- A motor's stator stack is bare iron and serves as the frame. At each end it needs a seat that centres an aluminium casting on the axis; this part builds up that seat.
- The casting enters with four lips on a diameter of 107.96 mm, 1.8 mm high. The seat is to be 2.0 mm deep.
- The winding's end insulator, 98.4 mm across, passes through the middle.
- Behind it lie the stator sheets: a cross 126 mm across, arms 79 mm wide, outer corners R4, hollows R10. The outline must be flush with them.
- From the axis: M5 tie screws at (-31.5, 55.5), (-55.5, -31.5), (31.5, -55.5) and (55.5, 31.5) mm; a spring pin, 5.3 mm when free, at (-34, -57.5) mm, which must touch bare metal to earth the part.
- 40,000 a year, eight to a motor.

Turning a seat into a finished stack would smear its sheets together, so I punch the seat instead. Each sheet is 0.5 mm electrical steel M400-50A with a bore of 108 mm, and four make the 2.0 mm. The lips have 0.04 mm of play across the diameter and stop 0.2 mm short of the first toothed sheet, so the castings meet on their faces.

I use the same varnished strip as for a motor's toothed sheets: it bonds into the stack in the same bake, and one strip is bought. A progressive die cuts holes, bore and outline, which keeps the bore true to the screws.

The ring is narrowest in the hollows, at 6 mm. The screw holes are 5.5 mm. The pin's hole is 5.0 mm, so the pin springs against the cut edge, where there is no varnish.

CAD program (CadQuery, mm):

```python
"""End lamination. Four at each end of the stack form the seat that centres the casting."""

import cadquery as cq

HALF = 63
EAR = 39.5  # half the width of an arm
EAR_R = 4
HOLLOW_R = 10
REGISTER_D = 108
SCREW_SIDE, SCREW_OUT = 31.5, 55.5
TIE_SPOTS = [(-SCREW_SIDE, SCREW_OUT), (-SCREW_OUT, -SCREW_SIDE), (SCREW_SIDE, -SCREW_OUT), (SCREW_OUT, SCREW_SIDE)]
DOWEL_SPOT = (-34, -57.5)
DOWEL_D = 5
CLEAR = {3: 3.4, 4: 4.5, 5: 5.5}
SHEET = 0.5


def reach(edge):
    centre = edge.Center()
    return max(abs(centre.x), abs(centre.y))


def cross():
    """The body's outline."""
    on_sheet = (True, True, False)
    return (
        cq.Workplane("XY")
        .box(2 * HALF, 2 * EAR, SHEET, centered=on_sheet)
        .union(cq.Workplane("XY").box(2 * EAR, 2 * HALF, SHEET, centered=on_sheet))
        .edges("|Z")
        .filter(lambda e: reach(e) > HALF - 1)
        .fillet(EAR_R)
        .edges("|Z")
        .filter(lambda e: reach(e) < EAR + 1)
        .fillet(HOLLOW_R)
    )


lamination = (
    cross()
    .faces(">Z")
    .workplane(origin=(0, 0, SHEET))
    .hole(REGISTER_D)
    .pushPoints(TIE_SPOTS)
    .hole(CLEAR[5])
    .pushPoints([DOWEL_SPOT])
    .hole(DOWEL_D)
)

result = lamination
```
